Each folding arm of a spraying drone needs a seat that carries its hinge and holds it when open; 18,000 a year. Distances run from the housing pocket's mouth, on the arm's axis. The 40 mm arm swings out sideways about a pivot 16 mm inside and 22 mm to the folding side, on a bush 40.5 mm long held by an M6 bolt. A hand nut, thread 53 x 4 mm, closes a taper of 1 in 12 a side round the arm, from 31 to 60 mm outside; the arm carries the part of thread and taper on the folding side. The pocket is 70 mm deep and narrows from 49.3 to 47.8 mm along the pivot. M4 screws enter 36 mm deep, 4 and 24 mm to the folding side, through both sides of the pocket, or 45 and 59 mm deep through the back. The first way serves the four side lugs, whose pockets have back corners of 3 mm radius and slope in at 23 degrees on the folding side, on a line 34 mm from the axis at 38 mm depth. The second serves nose and tail, whose pockets have a ledge for the seat's heel, 19.5 mm to the folding side, from 51 mm depth to the end. A cable plug, 21 x 10 mm, passes lengthwise. The rotor lifts 270 N, 718 mm out.

The bending at the mouth is 270 x 0.718 = 194 N·m, and the arm must still swing out sideways. That calls for an open trough: PA6-GF30, 20.1 mm in radius, closed at the back and open to the folding side.

Its thread runs round only half the circle, so it draws straight out of the mould, with no unscrewing. The trough's lips rise 12.5 mm past the axis, falling to 6.5 at the tip, which stiffens it.

Inside the pocket, two cheeks hold the pivot bolt. Ribs at 7, 22, 38 and 66 mm depth bear on the pocket; the first stands clear of the pocket's free edge. A 3.6 mm shoulder with three gussets stops the open arm and shares the moment, and its 26 mm hole passes the plug.

Both cheeks are drilled in line after moulding, so the bolt runs true. The screws have brass inserts.

The model, in build123d:

```python
"""Arm socket."""

import math
from collections import namedtuple
from build123d import *

DRAFT = 0.6
TAPER = math.tan(math.radians(DRAFT))
RIB = 2.4
SHUT_OFF = 3  # the lean of an edge along which a mould's halves shut on each other
M6_FIT = 6.1
M4_INSERT = 5
Thread = namedtuple("Thread", "d pitch depth angle crest first turns relief")
ARM_THREAD = Thread(d=53, pitch=4, depth=1.6, angle=30, crest=1.4, first=5.5, turns=6, relief=(25, 35.5))
TUBE_START = -3
PIVOT_U, PIVOT_V = -16, 22
CRADLE_R, CRADLE_END, WEDGE_START, WEDGE_SLOPE, LIPS = 20.1, 60, 31, 1 / 12, (12.5, 6.5)  # the lips rise past the tube's axis, which stiffens the cradle
SHANK_L, SHANK_R, SHELL_R, CHEEK_V, SHANK_PLAY = 70, 23.8, ARM_THREAD.d / 2 - ARM_THREAD.depth, 34, 0.1
SHANK_RIBS = (-7, -22, -38, -66)  # the first bears the thrust, well inside the free edge of the pocket's mouth
POCKET_R = 3  # the two back corners of a lug's pocket, which the shank's ribs prise open under thrust
SHANK_END, SHANK_BREAK = 0.8 - SHANK_L, 1.2  # the shank's end and its chamfers clear the pocket's rounded corners
CHEEK_SCREWS, CREST_SCREWS = ((-36, 4), (-36, 24)), (-45, -59)
WINDOW_U = -38
HEEL = 23  # the shank narrows toward its end, so that the lugs' pockets draw straight sideways
HEEL_SEAT, HEEL_V = -50, 19.5  # a level step in the heel, which stands on a ledge in the nose's and tail's pockets
STOP_T, STOP_V, STOP_HOLE, STOP_RIBS = 3.6, -6, 26, (-11, 0, 11)  # the shoulder that the open arm's root butts against
UP = Vector(0, 0, 1)


def tan(degrees):
    return math.tan(math.radians(degrees))


def sin(degrees):
    return math.sin(math.radians(degrees))


def cos(degrees):
    return math.cos(math.radians(degrees))


def flat(normal, point):
    return Plane(point, z_dir=normal)


def outward_of(a, b):
    return Vector(b[1] - a[1], a[0] - b[0], 0).normalized()


def bevel(a, b, size):
    """The face that chamfers the square edge between two others."""
    return flat(a.z_dir + b.z_dir, a.intersect(b).position - a.z_dir * size)


def trimmed(faces, inset=0.0):
    block = Solid.make_box(2400, 2400, 2400, Plane((-1200, -1200, -1200)))
    for face in faces:
        block = block.split(face.offset(-inset), Keep.BOTTOM)
    return block.solid()


def grown(points, by):
    """An anticlockwise outline moved outward, with mitred corners."""
    out = []
    for before, point, after in zip([points[-1], *points[:-1]], points, [*points[1:], points[0]]):
        a, b = outward_of(before, point), outward_of(point, after)
        shift = (a + b) * (by / (1 + a.dot(b)))
        out.append((point[0] + shift.X, point[1] + shift.Y))
    return out


def outline(points, z=0.0):
    face = Face(Wire.make_polygon([(*p[:2], z) for p in points]))
    return face if face.normal_at().Z > 0 else -face


def pin(start, way, d, length, draft=0.0):
    plane = Plane(start, z_dir=way)
    return Solid.make_cone(d / 2, d / 2 - length * tan(draft), length, plane) if draft else Solid.make_cylinder(d / 2, length, plane)


def ridge(thread, share=1.0):
    """The turns of a male thread's ridge, each over a share of the circle."""
    return helical(thread, thread.d / 2, thread.crest, range(thread.turns), share)


def helical(thread, outer, crest, turns, share=1.0):
    inner = thread.d / 2 - thread.depth - 0.3
    root = crest + 2 * (outer - inner) * tan(thread.angle / 2)
    section = Plane.XZ * outline([(inner, -root / 2), (outer, -crest / 2), (outer, crest / 2), (inner, root / 2)])
    turn = Solid.sweep(section, Edge.make_helix(thread.pitch, share * thread.pitch, outer), is_frenet=True)
    return [Pos(0, 0, thread.first + n * thread.pitch) * turn for n in turns]


def shank_faces():
    return [*(flat((-TAPER, -TAPER, s), (-SHANK_L, 0, s * SHANK_R)) for s in (1, -1)), flat((-TAPER, -1, 0), (-SHANK_L, -SHANK_R, 0))]


def heel_face(v=CHEEK_V):
    return flat((-sin(HEEL), cos(HEEL), 0), (WINDOW_U, v, 0))


def round_back(solid, radius):
    """A rib of the shank, with the two edges along its back rounded."""
    return solid.fillet(radius, [edge for edge in solid.edges() if edge.center().Y < -CRADLE_R and abs((edge % 0.5).X) > 0.9])


ARM_AXIS = Plane((0, 0, 0), x_dir=UP, z_dir=(1, 0, 0))


def wedge(u):
    """(radius, place) on the cone that the cradle shares with the arm's folding side, and that the nut closes round the tube."""
    return SHELL_R - (u - WEDGE_START) * WEDGE_SLOPE, u


def socket_holes():
    return [(PIVOT_U, PIVOT_V, M6_FIT), *((u, v, M4_INSERT) for u, v in CHEEK_SCREWS)]


def cheek_edges():
    return [flat((1, tan(SHUT_OFF), 0), (0, 0, 0)), flat((-1, tan(SHUT_OFF), 0), (SHANK_END, 0, 0)), flat((-TAPER, 1, 0), (-SHANK_L, CHEEK_V, 0)), flat((1, 1, 0), (0, CHEEK_V - 7, 0)), heel_face()]


def heel_step():
    return trimmed([flat((TAPER, -1, 0), (-SHANK_L, HEEL_V, 0)), flat((1, -tan(SHUT_OFF), 0), (HEEL_SEAT, HEEL_V, 0))])


def shank_breaks():
    """Chamfers along the shank's heel."""
    *cheeks, _ = shank_faces()
    return [bevel(cheek, heel_face(), SHANK_BREAK) for cheek in cheeks]


def collar_back(r):
    """Place along the arm of the root end's slightly conical back."""
    return TUBE_START - 4.6 + 0.06 * r


def arm_stop():
    """The shoulder behind the root end's collar, with its gussets. With the pivot it takes two fifths of the thrust's moment off the cradle."""
    r, back = CRADLE_R + 1, collar_back(STOP_HOLE / 2) - STOP_T
    disc = turned([(r, back - 1), (r, collar_back(r))], 0, ARM_AXIS) - ARM_AXIS * Solid.make_cone(0, r + 1, collar_back(r + 1) - collar_back(0), Plane.XY.offset(collar_back(0) - 0.02))
    gussets = [trimmed([flat((1, 0, 0), (back + 1, 0, 0)), flat((-0.5, 1, 0), (back, STOP_V - 1, 0)), flat((-1, 0, 0), (SHANK_RIBS[2], 0, 0)), *(flat((0, TAPER, s), (0, STOP_V, z + s * RIB / 2)) for s in (1, -1))]) for z in STOP_RIBS]
    stop = (disc & trimmed([flat((0, 1, 0), (0, STOP_V, 0)), flat((-1, TAPER, 0), (back, STOP_V, 0))])).fuse(*gussets)
    return (stop & pin((-SHANK_L, 0, 0), (1, 0, 0), 2 * r, SHANK_L)) - pin((-SHANK_L, 0, 0), (1, 0, 0), STOP_HOLE, SHANK_L)


def turned(profile, inset, plane):
    """A solid of revolution from its (radius, height) outline, which runs upward."""
    side = grown([(0, profile[0][1]), *profile, (0, profile[-1][1])], -inset)[1:-1]
    points = [(0, profile[0][1]), (side[0][0], profile[0][1]), *side[1:-1], (side[-1][0], profile[-1][1]), (0, profile[-1][1])]
    return plane * Solid.revolve(Plane.XZ * outline(points), 360, Axis.Z)


drilled = True

with BuildPart() as socket:
    with BuildSketch():  # the cradle: shank, thread and wedge
        Polygon((SHANK_END + 0.2, -CRADLE_R + 1), (SHANK_END + 0.6, 0.5 - SHANK_R), (0, -0.5 - SHANK_R), (2, -SHELL_R), (WEDGE_START, -SHELL_R),
                (CRADLE_END, -wedge(CRADLE_END)[0]), (CRADLE_END + 0.6, -CRADLE_R + 1), align=None)
    revolve(axis=Axis.X)
    add(trimmed([flat((0, 1, 0), (0, LIPS[0], 0)), flat((LIPS[0] - LIPS[1], CRADLE_END - WEDGE_START, 0), (WEDGE_START, LIPS[0], 0))]), mode=Mode.INTERSECT)
    add([ARM_AXIS * turn for turn in ridge(ARM_THREAD, 0.5)])
    add(trimmed([*shank_faces(), *shank_breaks(), *cheek_edges(), flat((0, -1, 0), (0, 0, 0))]))
    for u in SHANK_RIBS:
        add(round_back(trimmed([*shank_faces(), flat((0, 1, 0), (0, 0, 0)), *(flat((s, -TAPER, 0), (u + s * 1.8, 0, 0)) for s in (1, -1))]), POCKET_R - SHANK_PLAY))
    crest = [flat((0, 1, 0), (0, -15, 0)), flat((1, 0, 0), (SHANK_RIBS[0], 0, 0)), flat((-1, 0, 0), (SHANK_RIBS[-1], 0, 0)), *(flat((0, -TAPER, s), (0, 0, s * 5)) for s in (1, -1))]
    add(trimmed([*shank_faces(), *crest]))
    add([pin((-SHANK_L - 1, 0, 0), (1, 0, 0), 2 * CRADLE_R, SHANK_L + CRADLE_END + 4), trimmed([flat((0, -1, 0), (0, 0, 0)), *(flat((0, -TAPER, s), (0, 0, s * CRADLE_R)) for s in (1, -1))])], mode=Mode.SUBTRACT)
    add(arm_stop())
    lead_ins = [trimmed([flat((-0.35, -TAPER, s), (-2, 0, s * CRADLE_R)), flat((0, 0, -s), (0, 0, 0)), flat((0, -1, 0), (0, LIPS[0], 0)), flat((-1, 0, 0), (-3, 0, 0))]) for s in (1, -1)]
    add([heel_step(), *lead_ins], mode=Mode.SUBTRACT)
    add([pin((u, 0, 0), (0, -1, 0), M4_INSERT, 30) for u in CREST_SCREWS], mode=Mode.SUBTRACT)
    if drilled:
        add([pin((u, v, -30), UP, d, 60) for u, v, d in socket_holes()], mode=Mode.SUBTRACT)

result = socket.part
```
